- One of two grips by which a person lifts a table-mounted medical arm and hangs it on its rail.
- It may be lifted by one grip alone: 12.8 kg, so 126 N, across the grip and centred about 60 mm from its root.
- It mates with the edge of an aluminium plate 24 mm thick, in a horizontal M10 x 1.5 hole at mid-thickness with 16.3 mm of thread. The plate's roundings leave that edge flat only to 6 mm above the hole's axis and 5 mm to its outer side.
- Used with gloved hands, and wiped with disinfectant after each session.
- A whole palm has to fit on it.
- Needed: 100 a year.

A palm needs about 100 mm, so the grip is 110 long and 22 in diameter. It is turned from bright 6061 bar that keeps its outside size, with the thread in one piece with the grip, so there is no second joint to work loose.

The M10 stud is 14 long and stops short of the end of its thread. Its relief, 7.9 in diameter, is the weak section. If the stud alone took the bending, 126 N × 60 mm = 7.6 N m would give 156 MPa, against a yield of about 275. Tightened, the 16 mm shoulder at the root takes part of that, though the plate's roundings leave it without a seat over the last 2 mm at the top, where lifting presses it, and the last 3 mm at the outer side.

The far end is rounded by 4 mm for the hand. A shallow groove, 19 in diameter and 2 wide, runs round near the root.

The model, in CadQuery:

```python
"""Handle, stood on end: z runs outward from the plate's edge, and the stud points down."""

import cadquery as cq

HANDLE_D = 22
HANDLE_L = 110
HANDLE_STUD = 14
HANDLE_GROOVE = (19, 6, 8)  # diameter, from, to
PITCH = {3: 0.5, 4: 0.7, 5: 0.8, 6: 1, 8: 1, 10: 1.5, 12: 1}  # by thread size; this stud is M10

neck, start, end = HANDLE_GROOVE
size = 10
relief, minor = -2, size - 1.4 * PITCH[size]
tip = 0.6 * PITCH[size]

handle = (
    cq.Workplane("XZ")
    .moveTo(0, HANDLE_L)
    .lineTo(HANDLE_D / 2 - 4, HANDLE_L)
    .tangentArcPoint((HANDLE_D / 2, HANDLE_L - 4), relative=False)
    .lineTo(HANDLE_D / 2, end)
    .lineTo(neck / 2, end)
    .lineTo(neck / 2, start)
    .lineTo(HANDLE_D / 2, start)
    .lineTo(HANDLE_D / 2, 3 + 1)
    .lineTo(HANDLE_D / 2 - 1, 3)
    .lineTo(16 / 2, 3)
    .lineTo(16 / 2, 0)
    .lineTo(minor / 2, 0)
    .lineTo(minor / 2, relief)
    .lineTo(size / 2, relief)
    .lineTo(size / 2, -HANDLE_STUD + tip)
    .lineTo(size / 2 - tip, -HANDLE_STUD)
    .lineTo(0, -HANDLE_STUD)
    .close()
    .revolve(360, (0, 0, 0), (0, 1, 0))
)

result = handle
```
